- The last segment of a robot thumb: it presses objects against the fingers and carries a rubber pad on its palm side.
- Datum: the hinge pin's axis; x toward the tip, z toward the back of the thumb.
- Hinge: a 3 mm pin in a fork with faces 11.7 mm apart. It runs in two flanged bushes, 4.5 mm outside and 3 mm long, with flanges 7 × 0.75 mm. Side play 0.2 mm, of which the pin's screw takes up 0.1 mm as it draws the fork together.
- Coupler that folds the tip: 2 mm thick, on a 2 mm pin at x −1.0, z 5.9. It comes in from the thumb's side.
- Thumb beside the joint: about 19.6 mm wide, from z −4.3 to 15.1. The fork's cheeks are rounded at 4.3 mm about the pin, and the thumb's back reaches x 4.5.
- Worst load: 59 N toward the back at x 31, which puts 305 N on the coupler's pin.
- 600 a year, for bench work indoors.

One casting has to combine a rounded back, a hollow for the pad and a slotted ear. Zinc fills such small sections well and is strong round the pins; it costs weight against aluminium.

The ear is 10.6 mm wide at its parting and drafted 1.4° both ways. Two flat seats bring it to 10.0 mm, so with the flanges it measures 11.5 mm in the 11.7 mm fork. The bushes press into one 4.5 mm bore, reamed through. A slot, 2.25 mm wide at its roof and by its draft 2.4 mm at the pin, takes the coupler, and its pin is pressed into a 1.98 mm seat with both ends held: 305/(2 × 3.14) = 49 MPa in shear.

The body reaches 39 mm from the hinge and carries on the thumb's width, closing in a long dome. The back is hollowed to a 1.75 mm wall, which saves zinc and gives the pad a recess to locate in. A nail, 17 × 11 mm, is sunk 0.35 mm into the back.

CAD program (build123d, mm):

```python
"""Thumb tip."""

import cmath
import functools
import math
from bisect import bisect
from itertools import accumulate
from typing import NamedTuple
from build123d import *

def polar(radius, degrees):
    return cmath.rect(radius, math.radians(degrees))


def xz(point):
    return point.real, point.imag


LEAD_IN = 0.3
BUSH_D = 4.5
EAR_SEAT_D = 7.5
DOWEL_D = 2
SEAT_UNDER = 0.02
DOWEL_LEAD_IN = 0.2
DOWEL_SEAT = DOWEL_D - SEAT_UNDER
SPRING_PIN = 7 - 1.7j  # a cross pin for segments with a spring; the thumb's tip has none
TIP_WALL = 1.75
NAIL_DEPTH = 0.35
DIE_DRAFT = 1.4  # on the ears of the outer segments
SCREW_D = 4
SCREW_LEAD = 0.7
NOSE_D = 9
THUMB_COUPLER_T = 2
THUMB_FOLD = polar(6, 100)
THUMB_TIP_ROWS = [(2, -9.6, 9.6, -4.2, 14.6, 3.1, 5.5), (10, -9.6, 9.6, -4.3, 13.2, 2.9, 5.5), (17, -9.5, 9.5, -4.3, 12.4, 2.6, 5.8),
                  (22, -9.4, 9.4, -3.9, 12, 2.4, 6.2), (39, -9, 9, -3.2, 11.6, 2.2, 6.6)]
THUMB_EAR_W = 10.6
THUMB_EAR_SEAT_W = 10
THUMB_SHOULDER = 4.8
THUMB_DOME = 13
THUMB_PAD_FROM = 8.5  # the pad begins this near the joint, so that the casting stays thin
FRONT = (0, -1, 0)
PITCHES = {1.6: 0.35, 2: 0.4, 2.5: 0.45, 3: 0.5, SCREW_D: SCREW_LEAD, 7: 0.5, NOSE_D: 0.5}


def section(x, y0, y1, z0, z1, n, mid, slope, side):
    """The outline across X at x: y0 to y1 wide at height mid, z0 to z1 high. n: 2 an ellipse, 3 full; (above, below) if they differ."""
    y, half, edges = (y0 + y1) / 2, (y1 - y0) / 2, []
    for high, power in zip((z1 - mid, z0 - mid), n if isinstance(n, tuple) else (n, n)):
        lean = min(slope * abs(high), 0.6 * half)
        turns = [k * math.pi / 400 for k in range(401)]
        rise = [abs(math.sin(t)) ** (2 / power) if 0 < k < 400 else 0 for k, t in enumerate(turns)]
        fine = [Vector(x, y + (half - lean * r) * math.copysign(abs(math.cos(t)) ** (2 / power), math.cos(t)), mid + high * r)
                for t, r in zip(turns, rise)]
        run = [0, *accumulate((b - a).length for a, b in zip(fine, fine[1:]))]
        spots = [(bisect(run, s := run[-1] * k / 12) - 1, s) for k in range(1, 12)]
        points = [fine[0], *(fine[i] + (fine[i + 1] - fine[i]) * ((s - run[i]) / (run[i + 1] - run[i])) for i, s in spots), fine[-1]]
        ways = [Vector(0, -lean, way * high).normalized() * (run[-1] / 12) for way in (1, -1)]
        edges.append(Edge.make_spline(points, ways, parameters=list(range(13)), scale=False))
    return Wire([edges[side < 0], Edge.make_line((x, y0, mid), (x, y1, mid))] if side else edges)


def domed(row, depth):
    """Rows that close the last row as a dome."""
    x, y0, y1, z0, z1, n, mid = row
    return [(x - depth * (1 - math.sqrt(1 - f * f)), y0 * f, y1 * f, mid + (z0 - mid) * f, mid + (z1 - mid) * f, n, mid)
            for f in (1, 0.99, 0.97, 0.93, 0.87, 0.8, 0.7, 0.6, 0.5, 0.4, 0.3, 0.2, 0.12)]


def even(rows):
    """Rows at even steps, on curves that pass through the given ones and never overshoot them."""
    flat = [(*r[:5], *(r[5] if isinstance(r[5], tuple) else (r[5], r[5])), r[6]) for r in rows]
    steps = [math.hypot(b[0] - a[0], max(abs(v - u) for u, v in zip(a[1:5], b[1:5]))) for a, b in zip(flat, flat[1:])]
    rates = [[(v - u) / h for u, v in zip(a, b)] for a, b, h in zip(flat, flat[1:], steps)]
    slopes = [rates[0], *([2 * p * q / (p + q) if p * q > 0 else 0 for p, q in zip(a, b)] for a, b in zip(rates, rates[1:])), rates[-1]]
    out, count = [], 24 if len(rows) > 4 else 8
    for i in range(count):
        s, k = i * sum(steps) / (count - 1), 0
        while k < len(steps) - 1 and s > steps[k]:
            s, k = s - steps[k], k + 1
        t, h = s / steps[k], steps[k]
        r = [(1 + 2 * t) * (1 - t) ** 2 * a + t * (1 - t) ** 2 * h * p + t * t * (3 - 2 * t) * b + t * t * (t - 1) * h * q
             for a, b, p, q in zip(flat[k], flat[k + 1], slopes[k], slopes[k + 1])]
        out.append((*r[:5], (r[5], r[6]), r[7]))
    return out


def laid(rows, wall=0.0, dome=0.0):
    """The rows of a body, moved in by wall and closed by a dome."""
    if wall:
        near = [(rows[max(k - 1, 0)], rows[min(k + 1, len(rows) - 1)]) for k in range(len(rows))]
        rows = [(r[0], *(r[i] + wall * math.hypot(1, (b[i] - a[i]) / (b[0] - a[0])) * (1 if i % 2 else -1) for i in range(1, 5)), *r[5:])
                for r, (a, b) in zip(rows, near)]
    return even(rows[:-1] + domed((rows[-1][0] - wall, *rows[-1][1:]), dome - wall) if dome else rows)


def body(rows, wall=0.0, dome=0.0, draft=1.5, at=Plane.XY):
    """A smooth solid along X through rows (x, y0, y1, z0, z1, n, mid); with wall, the room inside it."""
    rows = laid(rows, wall, dome)
    near = [(rows[max(k - 1, 0)], rows[min(k + 1, len(rows) - 1)]) for k in range(len(rows))]
    steep = [min(math.hypot(1, max(abs(b[1] - a[1]), abs(b[2] - a[2])) / (b[0] - a[0])), 4) for a, b in near]
    return Solid.make_loft([at * section(*r, math.tan(math.radians(draft)) * s, 0) for r, s in zip(rows, steep)])


def contour(*nodes):
    """A face whose edge runs anticlockwise through corners (x, y) and round circles (x, y, r); a negative r is a hollow."""
    nodes = [(complex(n[0], n[1]), n[2] if len(n) > 2 else 0) for n in nodes]
    runs, edges = [], []
    for (p, r), (q, s) in zip(nodes, nodes[1:] + nodes[:1]):
        out = -1j * cmath.rect(1, cmath.phase(q - p) - math.asin((s - r) / abs(q - p)))
        runs.append((p + r * out, q + s * out, 1j * out))
    for (a, b, way), (c, _, _) in zip(runs, runs[1:] + runs[:1]):
        edges.append(Edge.make_line(xz(a), xz(b)))
        if abs(c - b) > 1e-6:
            edges.append(Edge.make_tangent_arc(xz(b), xz(way), xz(c)))
    return Face(Wire(edges))


def prism(face, width, plane=Plane.XZ):
    """The face drawn out to both sides of a plane."""
    return Solid.extrude(plane.offset(-width / 2) * face, plane.z_dir * width)


def turned(profile, axis="Z"):
    """A turned body from its corners (radius, height)."""
    points = [(r, 0, h) if axis == "Z" else (h, 0, r) for r, h in profile]
    return Solid.revolve(Face(Wire.make_polygon(points)), 360, getattr(Axis, axis))


class Bore(NamedTuple):
    """A hole from its mouth inward.

    kind: drill, flat (bottom), ream or tap. sink: diameter of its 90 degree mouth. core: tap drill beyond the thread.
    """
    at: tuple
    along: tuple
    d: float
    depth: float
    kind: str = "drill"
    sink: float = 0
    core: float = 0

    def solid(self):
        r, lead, root = self.d / 2, max(self.sink - self.d, 0) / 2, (self.d - PITCHES.get(self.d, 0)) / 2
        mouth = [(r + lead, -0.6), (r + lead, 0), (r, lead)] if lead else [(r, -0.6)]
        floor = [(root, self.depth), (root, self.depth + self.core)] if self.core else []
        return Plane(self.at, z_dir=self.along) * turned([(0, -0.6), *mouth, (r, self.depth), *floor, (0, self.depth + self.core)])


def drill(bores):
    """Cuts the holes from the part that is being built."""
    for hole in bores:
        add(hole.solid(), mode=Mode.SUBTRACT)


def across(point, width, d):
    """A reamed hole along Y through a link of that width, with a lead-in."""
    return Bore((point.real, width / 2, point.imag), FRONT, d, width, "ream", d + 2 * (LEAD_IN if d > 2.5 else DOWEL_LEAD_IN))


class Tip(NamedTuple):
    """An outer segment: a cast back with a nail and a slotted ear, and a rubber pad under it."""
    rows: tuple
    dome: float
    pad_from: float
    nail: tuple  # length and width
    fold: complex
    ear: tuple  # its outline
    ear_w: float
    seat_w: float  # between the seats of its bushes
    ear_parting: float
    slot: tuple  # its outline
    gap: float  # its width
    shoulder: tuple  # where the body begins, from the back to the pad's side
    sprung: bool

    def ear_at(self, z):
        """The width of the drafted ear at that height."""
        return self.ear_w - 2 * abs(self.ear_parting - z) * math.tan(math.radians(DIE_DRAFT))


THUMB_TIP = Tip(tuple(THUMB_TIP_ROWS), THUMB_DOME, THUMB_PAD_FROM, (17, 11), THUMB_FOLD,
                ((0, 0, 3.3), (THUMB_SHOULDER + 1, -3), (THUMB_SHOULDER + 1, 11.6), (1, 10.6), (*xz(THUMB_FOLD), 2.4)),
                THUMB_EAR_W, THUMB_EAR_SEAT_W, 5.5,
                ((-9, -12), (THUMB_SHOULDER - 0.3, -12), (THUMB_SHOULDER - 0.6, 9), (-9, 9)), THUMB_COUPLER_T + 0.2,
                ((THUMB_SHOULDER + 0.3, 20), (THUMB_SHOULDER, 5.5), (THUMB_SHOULDER + 0.3, -12)), False)


@functools.cache
def tip_body(tip, wall=0.0):
    return body(list(tip.rows), wall, tip.dome)


def under_seam(tip, start, lift=0.5):
    """All that lies on the pad's side of the seam, from start on."""
    rows = [r for r in tip.rows[:-1] if r[0] > start + 2]
    end, last = tip.rows[-1][0], tip.rows[-1][6]
    line = [(start, rows[0][6] + lift), *((r[0], r[6] + lift) for r in rows), (end - tip.dome, last + lift), (end + 30, last + lift)]
    return prism(contour((start - 1, -30), (end + 30, -30), *line[::-1]), 80)


def tip_pocket(tip):
    """The hollow of the back."""
    return tip_body(tip, TIP_WALL) & prism(contour((tip.pad_from + 0.2, -12), (60, -12), (60, 16), (tip.pad_from + 1.6, 16)), 30)


def tip_ears(tip):
    """The ear, drafted both ways from its parting."""
    mid, half, lean = tip.ear_parting, tip.ear_w / 2, 16 * math.tan(math.radians(DIE_DRAFT))
    with BuildPart() as ears:
        with BuildSketch(Plane.YZ):
            add(contour((lean - half, mid - 16), (half - lean, mid - 16), (half, mid), (half - lean, mid + 16), (lean - half, mid + 16),
                        (-half, mid)))
        extrude(amount=10, both=True)
        add(prism(contour(*tip.ear), 30), mode=Mode.INTERSECT)
    return ears.part


def tip_slot(tip):
    """The coupler's slot in the ear, open toward the pad's side."""
    top, half, lean = tip.slot[-1][1], tip.gap / 2, 24 * math.tan(math.radians(DIE_DRAFT))
    wedge = contour((-half - lean, top - 23), (half + lean, top - 23), (half, top + 1), (-half, top + 1))
    return prism(contour(*tip.slot), 30) & prism(wedge, 30, Plane.YZ)


@functools.cache
def tip_blank(tip):
    """The whole fingertip, from its shoulder on, with the nail sunk into it."""
    length, width = tip.nail
    end = tip.rows[-1][0] - 2.5
    with BuildPart() as nail:
        with BuildSketch(Plane.XY.offset(tip.rows[-1][6] + 1)):
            add(contour((end - length + 2.5, 2.5 - width / 2, 2.5), (end - width / 2, 0, width / 2), (end - length + 2.5, width / 2 - 2.5, 2.5)))
        extrude(amount=16)
        add(tip_body(tip, NAIL_DEPTH), mode=Mode.SUBTRACT)
    with BuildPart() as blank:
        add(tip_body(tip))
        add(prism(contour(*tip.shoulder, (60, -16), (60, 20)), 30), mode=Mode.INTERSECT)
        add(nail.part, mode=Mode.SUBTRACT)
    return blank.part


@functools.cache
def tip_casting(tip):
    with BuildPart() as back:
        add(tip_blank(tip))
        add(under_seam(tip, tip.pad_from), mode=Mode.SUBTRACT)
        add(tip_pocket(tip), mode=Mode.SUBTRACT)
        add(tip_ears(tip))
        add(tip_slot(tip), mode=Mode.SUBTRACT)
    return back.part


def tip_holes(tip):
    """The seats of the bushes' flanges, their bore, and the holes of the pins."""
    seats = [Bore((0, side * (tip.seat_w / 2 + 0.5), 0), (0, -side, 0), EAR_SEAT_D, 0.5, "flat") for side in (1, -1)]
    spring_pin = [across(SPRING_PIN, 2 * tip.rows[0][2], DOWEL_SEAT)] * tip.sprung
    return [*seats, across(0, tip.seat_w, BUSH_D), across(tip.fold, tip.ear_at(tip.fold.imag) + 0.1, DOWEL_SEAT), *spring_pin]


tip = THUMB_TIP

with BuildPart() as segment:
    add(tip_casting(tip))
    drill(tip_holes(tip))

result = segment.part
```
